Two of the four rotors on a racing quadcopter turn clockwise, seen from above. Design their propeller. At 20,000 rpm it should lift about 5 N and take no more than 0.055 N m.

Datum: the motor's axis and the flat seat, 9 mm across, on which the hub stands. The motor's thread reaches 8 mm above it. A bought brass insert, M5 left-hand, forms the core of the hub: hexagonal, 7 mm across flats, 8.6 mm long from the seat, with a waist of 6.2 mm from 3 to 5 mm up. It must neither turn nor pull out.

The body of the craft leaves a free radius of 75 mm. Buyers break propellers often and change them by hand, so blades may snap but shouldn't shatter in flight at −10 °C. Production is 24,000 a year, before spares.

Blades this thin need stiffness, so the propeller is moulded in PA6-GF30, straight over the brass insert. The hexagon takes the torque, and plastic in the waist takes the pull.

Two blades reach a radius of 71 mm. At 48 mm out, the section rises by 3.4 mm over a chord 12.8 mm wide, which is a pitch of 2π × 48 × 3.4 / 12.8 = 80 mm. Lift and torque at that pitch are estimates to be tested.

The blades thin from 2.3 mm at 13 mm radius to 0.8 mm at the tip. Edges are 0.6 mm or more, so that they fill. Toward the hub the sections thicken and flare into it.

The tips run at 149 m/s. A blade of even section would see 1,360 × 149² / 2 = 15 MPa from its own pull, and this one, being thicker inward, sees less. The hub is 10.6 mm wide and domed, with a blind bore above the insert.

CAD program (CadQuery, mm):

```python
"""Propeller CW."""

from math import sqrt
import cadquery as cq

DRAFT = 1.0
THREAD_D = 5
HUB_D, HUB_WAIST, HUB_DOME, HUB_H, HUB_BORE = 10.6, 4.2, 7, 13.4, 10
INSERT_AF, INSERT_L, INSERT_GROOVE_D, INSERT_GROOVE = 7, 8.6, 6.2, (3, 5)  # a hexagon takes the torque, a groove the thrust
BLADE = ((2, 4.4, 5.4, -4.3, 2.9, 5.6), (4.5, 5.3, 6, -4.1, 2.6, 4.6), (7, 6.6, 6.6, -4.1, 2.1, 3.3), (10, 7.7, 7, -4.4, 1.6, 2.6), (13, 8.5, 7.1, -4.7, 1.1, 2.3),
         (16, 9, 7, -5, 0.8, 2.1), (20, 9.3, 6.8, -5, 0.7, 1.9), (25, 9.6, 6.5, -4.8, 0.7, 1.8), (30, 9.8, 6.3, -4.4, 0.9, 1.7), (36, 10, 6, -3.8, 1.3, 1.6),
         (42, 10.1, 5.7, -3.2, 1.7, 1.5), (48, 10.2, 5.5, -2.6, 2.1, 1.4), (56, 10.1, 5.4, -1.7, 2.7, 1.3), (61.5, 9.6, 5.2, -1.1, 3, 1.2),
         (65.5, 7.6, 4.8, -0.6, 3.3, 1.1), (68.5, 4.6, 4.3, -0.3, 3.5, 1), (71, 1.2, 3.8, 0, 3.6, 0.8))
BLADE_EDGE, ROOT_BULGE, CAMBER = 0.6, 1.8, 0.045


def ring(bore, d, start, end):
    return cq.Workplane("XY", origin=(0, 0, start)).circle(d / 2).circle(bore / 2).extrude(end - start)


def blade_section(r, lead_y, lead_z, trail_y, trail_z, thick):
    lead, trail = cq.Vector(r, lead_y, lead_z), cq.Vector(r, trail_y, trail_z)
    land = cq.Vector(0, 0, max(BLADE_EDGE, thick - ROOT_BULGE) / 2)
    crest = trail + (lead - trail) * 0.6 + cq.Vector(0, 0, CAMBER * (lead_y - trail_y))
    rise = cq.Vector(0, 0, thick / 2)
    return cq.Wire.assembleEdges([
        cq.Edge.makeSpline([lead + land, crest + rise, trail + land], parameters=[0, 0.4, 1]),
        cq.Edge.makeLine(trail + land, trail - land),
        cq.Edge.makeSpline([trail - land, crest - rise, lead - land], parameters=[0, 0.6, 1]),
        cq.Edge.makeLine(lead - land, lead + land),
    ])


def insert_body():
    return (
        cq.Workplane("XY")
        .polygon(6, 2 * INSERT_AF / sqrt(3))  # its corners point along the blades
        .extrude(INSERT_L)
        .cut(ring(INSERT_GROOVE_D, HUB_D, *INSERT_GROOVE))
    )


def make_propeller_ccw():
    r = HUB_D / 2
    blade = cq.Workplane(obj=cq.Solid.makeLoft([blade_section(*row) for row in BLADE]))
    hub = (
        cq.Workplane("XZ")
        .moveTo(0, 0)
        .lineTo(r - 0.06, 0)
        .lineTo(r, HUB_WAIST)
        .lineTo(r - 0.03, HUB_DOME)
        .spline([(r * 0.72, HUB_H - 1.9), (0, HUB_H)], tangents=[(-0.03, 1), (-1, 0)], includeCurrent=True)
        .close()
        .revolve(360, (0, 0, 0), (0, 1, 0))
    )
    bore = cq.Workplane("XY", origin=(0, 0, INSERT_L)).circle((THREAD_D - 1) / 2).extrude(HUB_BORE - INSERT_L, taper=DRAFT)
    return (
        hub
        .union(blade)
        .union(blade.rotate((0, 0, 0), (0, 0, 1), 180))
        .cut(insert_body())
        .cut(bore)
    )


result = make_propeller_ccw().mirror("YZ")
```
